A servo motor's stator core is a ring of twelve separate teeth, each wound before the ring is closed. Design the sheet from which every tooth is stacked.

- Ring: 35 mm outside, 21 mm bore, 36 mm long. Each tooth takes 30 degrees and must register with its neighbours.
- Rotor: eight poles, about 1.0 T in the gap, field up to 333 Hz.
- Coil: 56 turns of wire 0.314 mm over its enamel, with 0.125 mm film between it and the steel. Two coils share a slot, so the film also folds shut over each, double where its flaps lap.
- End insulators follow the tooth's outline and have a 0.9 mm peg 16.3 mm from the axis.
- The sheets of a tooth must hold together during handling and winding.
- 86.4 million sheets a year, so scrap and handling count.

At 333 Hz a 0.5 mm sheet of M400-50A is thin enough, and 72 of them make the 36 mm. They are stamped in a progressive die that stacks them as it blanks.

Copper and steel compete for the width. A 3 mm tooth carries the flux of a 5.5 mm pitch at about 1.8 T, the edge of saturation. The slot is 3.9 mm deep, which leaves about 6.0 mm² a coil side for the 5.5 mm² that 56 turns need. The yoke behind is 2.2 mm thick at the tooth but 1.7 mm at the joints, where it too runs near saturation.

The tooth's shoe is 4.6 mm wide and leaves a 0.86 mm opening to the next. That is no obstacle, since the coil is wound from outside. A rib of 0.3 mm radius on one yoke edge enters a groove in the neighbour.

Three half-sheared dimples, 0.25 mm deep, lock each sheet to the next. Alike in all sheets, they would also lock each tooth's pack to the following one, and the die would stack an endless column. So in every 72nd sheet, the one at the pegs' end of its pack, a stroke of the die punches the three dimples right through, as 0.9 mm holes. These grip the adjoining sheet's 0.92 mm pegs, and leave none to catch the next pack. The program draws the common sheet, or this one with `LAST_OF_PACK` set to true. A 1 mm hole takes the insulator's peg.

The model, in CadQuery:

```python
"""Stator lamination."""

from math import cos, radians, sin, sqrt, tan
import cadquery as cq

SLOTS = 12
STATOR_D = 35
STATOR_BORE = 21
SHEET_T = 0.5
LAST_OF_PACK = False  # True draws every 72nd sheet, which parts its pack from the next
TOOTH_W, TIP_W, TIP_X, SLOT_IN_X, SLOT_OUT_X, ROOT_R = 3, 4.6, 10.8, 11.4, 15.3, 0.25
RIB_AT, RIB_R, RIB_PLAY = 16.7, 0.3, 0.03
DIMPLE_D, DIMPLE_H, DIMPLE_GRIP, DIMPLE_TOOTH_X, DIMPLE_YOKE_Y = 0.9, 0.25, 0.02, 12.6, 2.2  # the die presses each sheet's dimples into the next
PEG_X = 16.3
PEG_HOLE = 1


def slope(degrees):
    return tan(radians(degrees))


def polar(radius, degrees):
    return radius * cos(radians(degrees)), radius * sin(radians(degrees))


STATOR_DIMPLES = [(DIMPLE_TOOTH_X, 0), (PEG_X, DIMPLE_YOKE_Y), (PEG_X, -DIMPLE_YOKE_Y)]


def segment():
    """One T-shaped segment: a rib on one edge of its yoke enters the groove of its neighbour."""
    half = 180 / SLOTS
    tip = (sqrt((STATOR_BORE / 2) ** 2 - (TIP_W / 2) ** 2), TIP_W / 2)
    side = [tip, (TIP_X, TIP_W / 2), (SLOT_IN_X, TOOTH_W / 2), (SLOT_OUT_X, TOOTH_W / 2), (SLOT_OUT_X, SLOT_OUT_X * slope(half)), polar(STATOR_D / 2, half)]
    other = [(x, -y) for x, y in side]
    body = (
        cq.Workplane("XY")
        .polyline(side)
        .threePointArc((STATOR_D / 2, 0), other[-1])
        .polyline(other[-2::-1], includeCurrent=True)
        .threePointArc((STATOR_BORE / 2, 0), side[0])
        .close()
        .extrude(SHEET_T)
        .edges("|Z")
        .filter(lambda e: abs(e.Center().x - SLOT_OUT_X) < 0.01 and abs(e.Center().y) < TOOTH_W)
        .fillet(ROOT_R)
    )
    rib = cq.Workplane("XY").moveTo(*polar(RIB_AT, half)).circle(RIB_R).extrude(SHEET_T)
    groove = cq.Workplane("XY").moveTo(*polar(RIB_AT, -half)).circle(RIB_R + RIB_PLAY).extrude(SHEET_T)
    return body.union(rib).cut(groove)


def interlocked(sheet, dimples, last=False):
    """A lamination with half-sheared dimples: a peg above and a pit below. The last of a pack has holes right through instead."""
    places = cq.Workplane("XY").pushPoints(dimples)
    if not last:
        sheet = sheet.union(places.circle((DIMPLE_D + DIMPLE_GRIP) / 2).extrude(SHEET_T + DIMPLE_H))
    pits = cq.Workplane("XY").pushPoints(dimples).circle(DIMPLE_D / 2).extrude(SHEET_T if last else DIMPLE_H)
    return sheet.cut(pits)


peg_hole = cq.Workplane("XY").moveTo(PEG_X, 0).circle(PEG_HOLE / 2).extrude(SHEET_T)

result = interlocked(segment(), STATOR_DIMPLES, LAST_OF_PACK).cut(peg_hole)
```
